The brush unit of our robot vacuum floats on the floor and needs a removable frame below, which keeps the roller in and rugs out.

Heights are from the floor, lengths forward from the roller's axis, widths from the centre line. The roller is 157 long and 40 across, its axis 19.5 high. At ±29.3 it is cut back to 28.4 across, over a width of 7, to leave room for guard wires. Its right end turns in a bearing cap, 16 square and 79 to 90 out, which your part must hold up and keep from sliding outward. At its left end a round boss of the gear case, 16.5 across, reaches in to 81; the case itself, 86 to 98 out, hangs down to a height of 6.9. The unit's underside is 19.5 high and spans ±100.3, from −39.8 to +23.0. In front it offers ledges at ±60, 8 wide and 17.9 high. Behind, two sprung latches, 4.8 wide, slide sideways in your part at −34 and bite on ledges 10.6 high, 63.5 out.

The bottom cover's opening spans ±104, from −41.5 to +23.5. The unit pivots 52 behind the roller at its axis height, sinks 2.5° and rises 6.5°. The belly around it is 10 high, and sills must lift the unit. It rests on felt, 1.5 thick. A rubber lip, 167 long, is glued under your part from −22 to −14; its toe reaches on to −11.2 and wipes the floor behind the roller. Owners remove the frame by hand; 200,000 a year.

The frame is a shallow ABS tray, injection moulded with its underside in the cavity. Its floor is 1.6 mm thick and, behind the mouth, runs 2.6 mm above the ground. There a seat, 0.4 mm deep, takes the rubber lip.

The mouth is 168 × 31.7 mm, 5.5 mm longer than the roller at each end. Four small lugs take two 1 mm wires across it, at ±29.3, which hold rugs away from the roller. The wall at the mouth's right end carries the bearing cap in a notch, and a rib 90.1 mm out keeps the cap from sliding outward. At both sides a skid reaches down to 0.9 mm. A seat in each, 0.6 mm deep, takes a 1.5 mm felt pad, so the skids themselves stay off the ground.

A sill must meet a ramp and never a blunt edge. The nose slopes at 50° and starts 13.4 mm up. When the unit sinks 2.5°, that edge falls by 74.6 × sin 2.5° = 3.3 mm and still lies just above the belly.

Ribs at ±60 hook over the front ledges. Two pockets behind, with 1.6 mm roofs and slots, hold the latches where fingers reach them.

The part in CadQuery (millimetres):

```python
"""Brush guard, in its place on the robot: z = 0 is the floor, +y is forward, and the roller's axis lies at y = 7."""

import math
import cadquery as cq

SHELL = 3.0
THIN = 1.6
DRAFT = 0.6
THIN_COVE = 0.8  # radius in the inside corners of the thinner walls
BELLY_Z = 10
COVER_TOP = BELLY_Z + SHELL
ROLLER_Y = 7
ROLLER_Z = 19.5
FLOAT_Y = -45
SINK = 2.5
CHAMBER_X = 86
GUARD_X, GUARD_Z, MOUTH_X, MOUTH_Y, WIRE_X, WIRE_D = 100.3, 2.6, 84, (-7, 24.7), 29.3, 1
SKID_X, SKID_Z = 84.6, 0.9
GUARD_Y, NOSE_Z, NOSE_FOOT = 29.7, 13.4, (24.9, 7.7)  # the guard's nose is a ramp that starts above the belly even when the deck has sunk, so a sill lifts the deck
WIRE_ENDS = ((22.2, 7.0), (-5.2, 2.1))
WIRE_BEND = 2
LATCH_X = 48.8
LATCH_Y = -27
LATCH_SPRING = 8.4


def block(x0, x1, y0, y1, z0, z1):
    """A block that narrows from z0 toward z1 by the draft; up to 3 mm deep it needs none."""
    lean = DRAFT if abs(z1 - z0) > 3.001 else 0
    return (
        cq.Workplane("XY", origin=((x0 + x1) / 2, (y0 + y1) / 2, z0))
        .rect(x1 - x0, y1 - y0)
        .extrude(z1 - z0, taper=lean)
    )


def both(solid):
    """This solid, and its mirror image on the left side."""
    return solid.mirror("YZ", union=True)


END_CAP = (79, 90, 8)
TAB_X = 60
TAB_Y = GUARD_Y + 3.7
TAB_FOOT = ROLLER_Z - (ROLLER_Z - COVER_TOP - (TAB_Y - FLOAT_Y) * math.sin(math.radians(SINK))) / math.cos(math.radians(SINK))
TAB_LEDGE = TAB_FOOT + 1.5


def guard_profile(inset, sole=GUARD_Z):
    """The guard's section, drawn out along x beyond both ends."""
    if not inset:
        points = [(GUARD_Y, ROLLER_Z), (GUARD_Y - 0.07, NOSE_Z), NOSE_FOOT, (-4, sole), (-30, sole), (-32.6, 10), (-32.8, ROLLER_Z)]
    else:
        points = [(GUARD_Y - 1.2, ROLLER_Z), (GUARD_Y - 1.27, NOSE_Z + 0.6), (NOSE_FOOT[0] - 0.5, NOSE_FOOT[1] + 1.5), (-4.15, GUARD_Z + THIN), (-28.9, GUARD_Z + THIN), (-31, 10.3), (-31.2, ROLLER_Z)]
    return cq.Workplane("YZ", origin=(-110, 0, 0)).polyline(points).close().extrude(220)


FELT = (93, 99, -22, -8.5)
FELT_T = 1.5
LIP = (-15, MOUTH_Y[0])
LIP_SEAT = GUARD_Z + 0.4


def tray(inset):
    return guard_profile(inset).intersect(block(-GUARD_X + inset, GUARD_X - inset, -50, 50, ROLLER_Z, 0))


def shallow(edge):
    """The slight bends in the floor and the rear wall, which stay without a radius."""
    c = edge.Center()
    return any(math.hypot(c.y - y, c.z - z) < 0.01 for y, z in ((-4.15, GUARD_Z + THIN), (-31, 10.3)))


def rounded(room):
    """A room with a radius on all its corners, but for the rim at its mouth and the slight bends."""
    return room.edges("not >Z").filter(lambda edge: not shallow(edge)).fillet(THIN_COVE)


within = guard_profile(0).translate((0, 0, 0.8)).intersect(
    cq.Workplane("XY", origin=(-99.5, -32, 0)).box(199, GUARD_Y - 0.9 + 32, ROLLER_Z, centered=False)
)

part = tray(0)
part = part.union(both(guard_profile(0, SKID_Z).intersect(block(SKID_X, GUARD_X, -50, 50, ROLLER_Z, 0))))

# rooms on both sides of the roller chamber's wall, stop for the end cap and roofs of the latch pockets
spread = ROLLER_Z * math.tan(math.radians(DRAFT))
chamber_x = MOUTH_X + 0.05 + spread
chamber = tray(THIN).intersect(block(-chamber_x, chamber_x, -20.2 - spread, 60, ROLLER_Z, 0))
surround = tray(THIN).cut(block(-CHAMBER_X + 0.2, CHAMBER_X - 0.2, -22, 60, 0, ROLLER_Z))
part = part.cut(rounded(chamber)).cut(rounded(surround))
part = part.union(block(END_CAP[1] + 0.1, END_CAP[1] + 2, ROLLER_Y - 6, ROLLER_Y + 6, 0, 17).intersect(within))
part = part.union(both(block(38.7, 61.7, -33, -20.6, 0, 10.6).intersect(within)))
part = part.cut(
    cq.Workplane("YZ", origin=(-CHAMBER_X - 1, ROLLER_Y, ROLLER_Z)).circle(17 / 2).extrude(CHAMBER_X + 1 - 80)
)
part = part.cut(block(80, 88, ROLLER_Y - END_CAP[2] - 0.3, ROLLER_Y + END_CAP[2] + 0.3, ROLLER_Z, ROLLER_Z - END_CAP[2] - 0.1))
part = part.cut(both(block(LATCH_X - LATCH_SPRING - 0.07, 60, -36, -22, 0, 9).edges("not <Z").fillet(THIN_COVE)))
part = part.cut(both(block(LATCH_X - LATCH_SPRING + 0.6, 53, LATCH_Y - 2.6, LATCH_Y + 2.6, 9, 10.6)))

# mouth, lugs for the wires, catch ribs
part = part.cut(block(-MOUTH_X, MOUTH_X, *MOUTH_Y, 0, 12))
(front_y, front_z), (rear_y, rear_z) = WIRE_ENDS
part = part.union(both(block(WIRE_X - 2.2, WIRE_X + 2.2, front_y - 1.8, GUARD_Y - 1, front_z + WIRE_BEND, 14).intersect(within)))
part = part.union(both(block(WIRE_X - 2.2, WIRE_X + 2.2, -9.5, rear_y + 1.8, rear_z + WIRE_BEND, 9.3)))
for y, z in WIRE_ENDS:
    part = part.cut(
        cq.Workplane("XY", origin=(0, 0, z + WIRE_BEND))
        .pushPoints([(WIRE_X, y), (-WIRE_X, y)])
        .circle((WIRE_D + 0.05) / 2)
        .extrude(14 - z - WIRE_BEND)
    )
part = part.union(both(block(TAB_X - 3.6, TAB_X + 3.6, GUARD_Y - 0.5, GUARD_Y + 0.95, ROLLER_Z, TAB_LEDGE + 0.1)))

# underside: seats of the lip and the felt pads, recesses and grooves in the skids
part = part.cut(block(-MOUTH_X + 0.3, MOUTH_X - 0.3, LIP[0] - 0.1, LIP[1] + 1, GUARD_Z, LIP_SEAT))
part = part.cut(both(block(FELT[0] - 0.1, FELT[1] + 0.1, FELT[2] - 0.1, FELT[3] + 0.1, SKID_Z, FELT_T)))
part = part.cut(both(block(86, 91.4, -25, -5, SKID_Z, GUARD_Z)))
under_nose = guard_profile(0).translate((0, 0, 0.6))
part = part.cut(both(block(22.4, 24.6, 25.6, 27.2, 7, NOSE_Z).cut(under_nose)))
groove = [(27, 8.7), (-3, SKID_Z + 0.75), (-3, 0), (27, 0)]
for x in (91.8, -92.8):
    part = part.cut(cq.Workplane("YZ", origin=(x, 0, 0)).polyline(groove).close().extrude(1))

result = part
```
